Behind the working bay of a powder feed centre, extraction air leaves through an opening 435 mm wide and 195 mm high in an upright, earthed sheet steel wall. We need 200 grilles a year to cover it: they must keep cloths, caps and hand tools out of the duct, with no gap wider than 15 mm, yet leave at least 55% of the opening free. From the opening's centre, the wall has M4 threads at x = ±233, y = ±90 mm. A shelf lies 112 mm below the centre, and small ports in the wall begin 453 mm to each side. Fine powder settles on everything, and the grille is taken off to clean the duct.

Free area decides the hole shape. In straight rows at a 15 mm pitch, round 12 mm holes would open only 113 / 225 = 50%. Square 12 mm holes open 144 / 225 = 64%, about 62% after coating, and leave 3 mm bars.

A field of 29 × 13 holes measures 432 × 192 mm, so it fills the 435 × 195 mm opening without any hole landing on the wall. The sheet is 490 × 220 mm. It laps the opening by 27.5 mm at the sides, where the screws sit, and by 12.5 mm above and below; its lower edge clears the shelf by 2 mm.

The grille is 1.5 mm DC01, laser cut and powder coated. Coated all over, it could stand insulated in the stream of powder, charge up and ignite the dust with a spark. So a 10 mm circle round each screw hole is masked on the front before coating: the screws' heads sit on bare steel and earth the grille through the wall's threads. The wall's designer is asked to plug these four M4 threads while the wall is coated, as paint in them could break that path. At 200 a year, cutting 377 holes by laser avoids a special punch. The 5.5 mm screw holes give the M4 screws 0.75 mm of play all round; a 7.6 mm button head then needs 7.6 + 2 × 0.75 = 9.1 mm, and stays within its bare circle.

The part in CadQuery (millimetres):

```python
"""Grille."""

import cadquery as cq

COVER_T = 1.5
CLEAR = {3: 3.4, 4: 4.5, 5: 5.5, 6: 6.6, 8: 9, 10: 11, 12: 13.5, 16: 17.5}
GRILLE = (490, 220)
GRILLE_PITCH = 15
GRILLE_HOLE = 12
GRILLE_COUNT = (29, 13)
GRILLE_SCREWS = [(x, z) for x in (-233, 233) for z in (-90, 90)]  # on seats masked 10 across on the front, they earth the grille

result = (
    cq.Workplane("XY")
    .rect(*GRILLE)
    .rarray(GRILLE_PITCH, GRILLE_PITCH, *GRILLE_COUNT)
    .rect(GRILLE_HOLE, GRILLE_HOLE)
    .pushPoints(GRILLE_SCREWS)
    .circle(CLEAR[5] / 2)
    .extrude(COVER_T)
    .edges("|Z and (<X or >X)")
    .fillet(3)
)
```
